Design one block that serves six places in a pupils' robot car, 30,000 a year. Measure from its middle hole. In four places it lies flat against a steel flange, held by M3 screws 10 mm to either side, and an M3 screw 20 mm below the middle hole carries a gearbox; the deck's underside is 11 mm above the holes. There a wheel puts 3.4 N upward, 26 mm out from the block's middle, and 3.4 N sideways, 41 mm below the gearbox screw. In the other two places, a pair is joined by one M3 screw through both lower holes. The pair hangs a circuit board 49 mm below the deck, on upright M3 screws 20 mm apart. The nut at the lower hole should hold itself while the screw is turned.

The holes make a T: a bar with three and a stem with two more, at 10 mm pitch. Two stems overlapping at their lower holes put the bars 40 mm apart, so a bar 9 mm wide gives the 49 mm.

The upright screws need holes across the bar. I put these 3.6 mm cross holes at the same centres as the main ones, and add one across the stem. That is the weakest section, where the load makes 3.4 × 51 + 3.4 × 26 = 260 N·mm. With the block 10 mm thick, the stress is about 5 MPa, which is little for ABS.

Both faces have a hexagonal pocket at the stem's end, 5.7 mm across flats and 2 mm deep. It keeps an M3 nut from turning, and also takes a pan head.

I mould it, parted at half its thickness, with two slides for the cross holes. The main holes widen both ways from the middle, where the core pins meet. Four slots in the back, 8.4 mm deep, thin the solid plastic between the holes, so that it sinks less.

CAD program (FreeCAD, mm):

```python
"""T block. The crossbar lies along x, the stem points to -y, and the counterbores face +z."""

import math

import FreeCAD as App
import Part
from FreeCAD import Vector

PITCH = 10
HOLE = 3.4  # clearance for M3
SINK_D = 6.2  # counterbore for a pan head
DRAFT, BLOCK_DRAFT = 1, 0.6
T_WIDE, T_THICK, T_CORNER, T_SINK, CROSS_HOLE = 9, 10, 1, 2, 3.6
NUT_POCKET = 5.7  # across flats, on both faces at the stem's end; takes an M3 nut (ISO 4032) or pan head
T_CORE_L, T_CORE_W, T_CORE_DEPTH = 6, 1.8, 8.4  # core-outs in the back
BEAM_EDGE = 0.6


def pair(x, y):
    return [(-x, y), (x, y)]


def inset_at(length, taper):
    """How far a drafted wall moves in over a length."""
    return abs(length) * math.tan(math.radians(taper))


def round_features(places, d, start, length, taper=0):
    """Tapered round solids of diameter d at the plane z = start."""
    direction = Vector(0, 0, math.copysign(1, length))
    end_radius = d / 2 - inset_at(length, taper)
    return [Part.makeCone(d / 2, end_radius, abs(length), Vector(x, y, start), direction)
            for x, y in places]


def cored_holes(places, d, bottom, waist, top):
    """Through holes that widen both ways from z = waist, where the two core pins meet."""
    holes = []
    for end in (bottom, top):
        holes += round_features(places, d, waist, end - waist, -BLOCK_DRAFT)
    return holes


def outline(z, inset):
    """The T with rounded corners, at height z, with its walls moved in by inset."""
    w = T_WIDE / 2 - inset
    end = PITCH + w
    foot = -2 * PITCH - w
    corners = [Vector(x, y, z) for x, y in (
        (-w, foot), (w, foot), (w, -w), (end, -w),
        (end, w), (-end, w), (-end, -w), (-w, -w))]
    arcs = []
    for i, p in enumerate(corners):
        back = (corners[i - 1] - p).normalize()
        ahead = (corners[(i + 1) % len(corners)] - p).normalize()
        # the radius shrinks at outer corners and grows at the two inner ones
        outer = ahead.cross(back).z > 0
        r = T_CORNER - inset if outer else T_CORNER + inset
        middle = p + (back + ahead) * (r * (1 - math.sqrt(0.5)))
        arcs.append((p + back * r, middle, p + ahead * r))
    edges = []
    for i, arc in enumerate(arcs):
        edges.append(Part.Arc(*arc).toShape())
        edges.append(Part.LineSegment(arc[2], arcs[(i + 1) % len(arcs)][0]).toShape())
    return Part.Wire(edges)


def hexagon(x, y, z, flats):
    r = flats / 2 / math.cos(math.radians(30))
    points = [Vector(x + r * math.cos(math.radians(60 * i)),
                     y + r * math.sin(math.radians(60 * i)), z) for i in range(6)]
    return Part.makePolygon(points + points[:1])


def slot(x, y, z, inset, rotation=0):
    r = T_CORE_W / 2 - inset
    h = (T_CORE_L - T_CORE_W) / 2
    wire = Part.Wire([
        Part.LineSegment(Vector(-h, -r, 0), Vector(h, -r, 0)).toShape(),
        Part.Arc(Vector(h, -r, 0), Vector(h + r, 0, 0), Vector(h, r, 0)).toShape(),
        Part.LineSegment(Vector(h, r, 0), Vector(-h, r, 0)).toShape(),
        Part.Arc(Vector(-h, r, 0), Vector(-h - r, 0, 0), Vector(-h, -r, 0)).toShape(),
    ])
    place = App.Placement(Vector(x, y, z), App.Rotation(Vector(0, 0, 1), rotation))
    return wire.transformed(place.toMatrix())


cells = [(-PITCH, 0), (0, 0), (PITCH, 0), (0, -PITCH), (0, -2 * PITCH)]

inset = inset_at(T_THICK / 2, BLOCK_DRAFT)
block = Part.makeLoft([outline(-T_THICK / 2, inset), outline(0, 0), outline(T_THICK / 2, inset)],
                      True, True)
ends = [e for e in block.Edges if abs(abs(e.CenterOfMass.z) - T_THICK / 2) < 1e-4]
block = block.makeFillet(BEAM_EDGE, ends)

block = block.cut(round_features(cells[:-1], SINK_D, T_THICK / 2, -T_SINK, DRAFT))

for side in (-1, 1):
    x, y = cells[-1]
    floor = hexagon(x, y, side * (T_THICK / 2 - T_SINK), NUT_POCKET)
    mouth = hexagon(x, y, side * T_THICK / 2, NUT_POCKET + 2 * inset_at(T_SINK, BLOCK_DRAFT))
    block = block.cut(Part.makeLoft([floor, mouth], True, True))

block = block.cut(cored_holes(cells, HOLE, -T_THICK / 2, 0, T_THICK / 2))

slots = [(x, y, 90) for x, y in pair(PITCH / 2, 0)]
slots += [(0, -PITCH / 2, 0), (0, -1.5 * PITCH, 0)]
for x, y, rotation in slots:
    mouth = slot(x, y, -T_THICK / 2, 0, rotation)
    floor = slot(x, y, -T_THICK / 2 + T_CORE_DEPTH, inset_at(T_CORE_DEPTH, BLOCK_DRAFT), rotation)
    block = block.cut(Part.makeLoft([mouth, floor], True, True))

length = T_WIDE + 1
for x, y in pair(PITCH, 0):
    block = block.cut(Part.makeCylinder(CROSS_HOLE / 2, length, Vector(x, y - length / 2, 0), Vector(0, 1, 0)))
block = block.cut(Part.makeCylinder(CROSS_HOLE / 2, length, Vector(-length / 2, -PITCH, 0), Vector(1, 0, 0)))

result = block
Part.show(result)
```
